We need the piece that links a piston rod to its eye and also carries the tube guarding the rod, on a grab that works in wet waste. Take the rod's shoulder as datum.

The rod is 49.9 mm across and ends there in an M42 × 2 stud, 32 mm long, with a 4 mm relief at its root. The eye is a plate 45 mm thick whose foot, 68 mm wide, stands at 64 mm; its pin is at 134 mm. The tine's plates reach 65 mm out from that pin. The guard has a 144 mm bore, lies back over the cylinder and ends at 17 mm, and it has to come off for service.

The rod pushes with up to 111 kN and pulls with up to 67 kN. The guard hangs mouth up, so liquid and bits fall in and must get out at this end. 200 a year.

Three diameters follow one another on one axis, so this is a turned piece. It is S355 because the eye is welded to it.

The rod's shoulder bears on the flat face and takes the push; the M42 × 2 thread takes only the pull. The threaded bore is 42 mm deep with a relief at its bottom, so the 32 mm stud never touches the end. A seat of 143.6 mm, 17 mm long, centres the guard, and four radial M8 holes hold it.

Behind the seat the body drops to 136 mm and tapers to 92 mm at the eye, enough to take the whole 68 × 45 mm foot with room for its weld. The end lies 70 mm from the pin, 5 mm clear of the tine's plates.

Eight 18 mm holes on a 56 mm radius drain the guard. They leave through the taper, outside the eye's weld, and lie between the guard's screws.

CAD program (build123d, mm):

```python
"""Rod head."""

import math
from collections import namedtuple
from build123d import *

Thread = namedtuple("Thread", "d pitch")
M8 = Thread(8, 1.25)
RAM_SHUT = 660
EYE_FOOT = 70
HEAD_THREAD = Thread(42, 2)
RELIEF = 4
GUARD_TO = 543
ROD_HEAD_FROM, ROD_HEAD_SEAT, ROD_HEAD_D, ROD_HEAD_BODY, ROD_HEAD_NECK, ROD_HEAD_BORE = 526, 143.6, 136, 30, 92, 42
GUARD_SCREWS, GUARD_SCREW_IN = 4, 9
DRAINS, DRAIN_D, DRAIN_R = 8, 18, 56  # what falls into the guard leaves through the rod head


def polar(r, angle, at=(0, 0)):
    return (at[0] + r * math.cos(math.radians(angle)), at[1] + r * math.sin(math.radians(angle)))


def frame(at, z_dir, x_dir=None):
    return Location(Plane(origin=at, z_dir=z_dir, x_dir=x_dir))


UP = (0, 0, 1)
ON_END = (Align.CENTER, Align.CENTER, Align.MIN)
CUT = Mode.SUBTRACT
Drilling = namedtuple("Drilling", "at along d depth thread thread_depth", defaults=(None, 0))  # depth to the drill's point


def tapped(at, along, thread, deep, drilled=None):
    """A tapped hole with its core drilling."""
    core = round((thread.d - thread.pitch) * 20 + 0.01) / 20
    return Drilling(at, along, core, drilled or round(deep + 3 * thread.pitch + 0.3 * core), thread, deep)


def drum(d, z0, z1, mode=Mode.ADD):
    with Locations((0, 0, min(z0, z1))):
        Cylinder(d / 2, abs(z1 - z0), align=ON_END, mode=mode)


def turned(rows, mode=Mode.ADD):
    """Revolves a half section of (diameter, z) rows about Z."""
    with BuildSketch(Plane.XZ, mode=Mode.PRIVATE) as half:
        Polygon(*[(d / 2, z) for d, z in rows], align=None)
    revolve(half.sketch, Axis.Z, mode=mode)


def groove(where, toward):
    """Cuts a groove (from, to, root diameter) that opens toward another diameter."""
    z0, z1, root = where
    turned([(root, z0), (toward, z0), (toward, z1), (root, z1)], CUT)


def drill(holes):
    for hole in holes:
        point = hole.depth - hole.d / 2 / math.tan(math.radians(59))
        mouth = [(hole.thread.d / 2, -1), (hole.thread.d / 2, hole.thread_depth), (hole.d / 2, hole.thread_depth)] if hole.thread else [(hole.d / 2, -1)]
        tool = Solid.revolve(Face(Wire.make_polygon([(r, 0, z) for r, z in [(0, -1), *mouth, (hole.d / 2, point), (0, hole.depth)]])), 360, Axis.Z)
        add(frame(hole.at, hole.along) * tool, mode=CUT)


ROD_HEAD_L = RAM_SHUT - EYE_FOOT - ROD_HEAD_FROM
GUARD_SEAT = GUARD_TO - ROD_HEAD_FROM
GUARD_SCREW_WAYS = [(*polar(1, 360 * (k + 0.5) / GUARD_SCREWS), 0) for k in range(GUARD_SCREWS)]
ROD_HEAD_ROWS = [(ROD_HEAD_NECK, ROD_HEAD_L), (ROD_HEAD_D, ROD_HEAD_BODY), (ROD_HEAD_D, GUARD_SEAT),
                 (ROD_HEAD_SEAT - 2, GUARD_SEAT), (ROD_HEAD_SEAT, GUARD_SEAT - 1), (ROD_HEAD_SEAT, 0)]
ROD_HEAD_RELIEF = (ROD_HEAD_BORE - 2 * RELIEF, ROD_HEAD_BORE, HEAD_THREAD.d + 0.5)
ROD_HEAD_HOLES = [*[tapped((x * ROD_HEAD_SEAT / 2, y * ROD_HEAD_SEAT / 2, GUARD_SEAT - GUARD_SCREW_IN), (-x, -y, 0), M8, 12) for x, y, _ in GUARD_SCREW_WAYS],
                  *[Drilling((*polar(DRAIN_R, 360 * (k + 0.5) / DRAINS), 0), UP, DRAIN_D, ROD_HEAD_L + 6) for k in range(DRAINS)]]

with BuildPart() as head:
    turned([(0, ROD_HEAD_L), *ROD_HEAD_ROWS, (0, 0)])
    drum(HEAD_THREAD.d, 0, ROD_HEAD_BORE, CUT)
    groove(ROD_HEAD_RELIEF, HEAD_THREAD.d - 1)
    drill(ROD_HEAD_HOLES)

result = head.part
```
